Air and current reach a robot's gripper through a rotary union. This part stops the union's inner shaft from turning with the tool. It goes on a flat face of the wrist with two M8 threads, 60 mm apart on a level line and 16 mm deep. Datum is the midpoint between them. The union's shaft carries a fork with a slot 20.8 mm wide, from 197 to 222 mm below the datum. The slot reaches 20 mm outward from the wrist's face. The union must stay free to find its own centre, and the fork must drop off downward when the gripper is changed. Seal drag pushes sideways with 290 N, either way. A 42 mm conduit also needs holding: its clamp has an M10 stud and belongs 42 mm below the datum. 600 a year.

A flat plate is enough, since all the force lies in its own plane. I cut it by laser from 8 mm S235, drill and tap one hole, tumble it and powder coat it.

The lower end is a tongue 20 mm wide, which leaves 0.8 mm of play in the slot. The union can therefore run on its own bearings without being forced. Its rounded end lies level with the fork's lower face, so 15 mm of straight edge bear in the slot, and the fork slides off downward.

The force acts about 60 mm below the tongue's root: 290 × 60 / (8 × 20² / 6) = 33 MPa. Above the root the plate widens in 40 mm hollows toward the two screws, because the bending grows. Each screw sees 290 × 210 / 60 = 1.0 kN across it, which clamping friction holds.

The 8 mm thickness also gives the conduit clamp's M10 stud more than five threads.

The model, in FreeCAD:

```python
"""Torque arm."""

import math
import FreeCAD as App
import Part
from FreeCAD import Vector


def polar(radius, angle, about=(0, 0)):
    return Vector(about[0] + radius * math.cos(math.radians(angle)), about[1] + radius * math.sin(math.radians(angle)), 0)


CLEAR = {3: 3.4, 4: 4.5, 5: 5.5, 6: 6.6, 8: 9, 10: 11, 12: 13.5, 16: 17.5, 24: 30}

FLANGE = (260, -247)
TORQUE_ARM_TAPS = ((-30, 0), (30, 0))
TORQUE_ARM_TAPS_Z = -128
DECK_Z = -248
UNION_COLLAR = (145, 170)
TONGUE_W = 20
TORQUE_ARM_T, TORQUE_ARM_L = 8, TORQUE_ARM_TAPS_Z - FLANGE[1] - DECK_Z - UNION_COLLAR[0]
TORQUE_ARM = (*((*spot, 14) for spot in TORQUE_ARM_TAPS[::-1]), (-40 - TONGUE_W / 2, -150, -40), (0, TONGUE_W / 2 - TORQUE_ARM_L, TONGUE_W / 2), (40 + TONGUE_W / 2, -150, -40))
CONDUIT_CLAMP_TAP = ((0, -42),)
CONDUIT_CLAMP_TAP_D = 10


def belt(circles):
    """The outline that runs anticlockwise round circles (x, y, radius); a negative radius is a hollow."""
    runs = []
    for a, b in zip(circles, (*circles[1:], circles[0])):
        heading = math.atan2(b[1] - a[1], b[0] - a[0]) + math.asin((a[2] - b[2]) / math.dist(a[:2], b[:2]))
        heading = math.degrees(heading)
        runs.append((polar(a[2], heading - 90, a), polar(b[2], heading - 90, b), heading, b))
    edges = []
    for (start, end, heading, circle), following in zip(runs, (*runs[1:], runs[0])):
        turn = (following[2] - heading) % 360
        if circle[2] < 0:
            turn -= 360
        middle = polar(circle[2], heading + turn / 2 - 90, circle)
        edges.append(Part.LineSegment(start, end).toShape())
        edges.append(Part.Arc(end, middle, following[0]).toShape())
    return Part.Face(Part.Wire(edges))


def plate(circles, z, thickness, *holes):
    """A flat piece on height z; holes are (spots, diameter)."""
    flat = belt(circles).extrude(Vector(0, 0, thickness))
    for spots, d in holes:
        for x, y in spots:
            flat = flat.cut(Part.makeCylinder(d / 2, thickness + 2, Vector(x, y, -1)))
    return flat.translated(Vector(0, 0, z))


arm = plate(TORQUE_ARM, 0, TORQUE_ARM_T, (TORQUE_ARM_TAPS, CLEAR[8]), (CONDUIT_CLAMP_TAP, CONDUIT_CLAMP_TAP_D))

result = arm
Part.show(result)
```
